Our benchtop cell counter tips too easily when its lid is open. A backward push on the lid's lip, 365 mm above the bench, lifts the front at about 3.1 N, and it has to stand 5 N. The instrument tips over its rear feet, 45 mm behind the middle of the base. Please add a weight inside.

It lies on the housing's floor. Measured from the base's centreline and the loading slot, the free floor reaches 45 mm back, 32 mm forward, and from 11 to 234 mm to the left, with 70 mm of height. The floor has four countersunk holes for M3 screws, 20 mm either side of the centreline, at 40 and 200 mm to the left. The screws reach 7 mm above the floor.

Everything else weighs 2.2 kg and the whole may not pass 5 kg. Laboratory air can be damp. Yearly need: 800.

The missing 1.9 N at the lip needs 1.9 x 365 / 45 = 15.4 N of weight over the middle of the base. A steel bar of 60 x 210 x 20 mm weighs 19.4 N. It adds 19.4 x 45 / 365 = 2.4 N, so the instrument tips at about 5.5 N, and the total stays near 4.2 kg.

Nothing about the job needs a shaped weight. The bar is sawn from 60 x 20 flat stock in S235, which leaves two cuts and four holes. Laid flat, it keeps the weight low and fits the long free floor, with 2 mm to spare at the front.

The holes are tapped M3 on a 40 x 160 mm pattern. They are 10 mm deep, so the screws pull the bar down before they reach the bottom. Zinc plating of 8 µm keeps the steel from rusting in damp air.

The model, in CadQuery:

```python
"""Ballast."""

import cadquery as cq

BALLAST = (60, 210, 20)
BALLAST_Y = -120
BALLAST_PITCH = (40, 160)
BALLAST_HOLE_L = 10

result = (
    cq.Workplane("XY", origin=(0, BALLAST_Y, 0))
    .box(*BALLAST, centered=(True, True, False))
    .cut(
        cq.Workplane("XY", origin=(0, BALLAST_Y, 0))
        .rarray(*BALLAST_PITCH, 2, 2)
        .circle(1.5)
        .extrude(BALLAST_HOLE_L)
    )
)
```
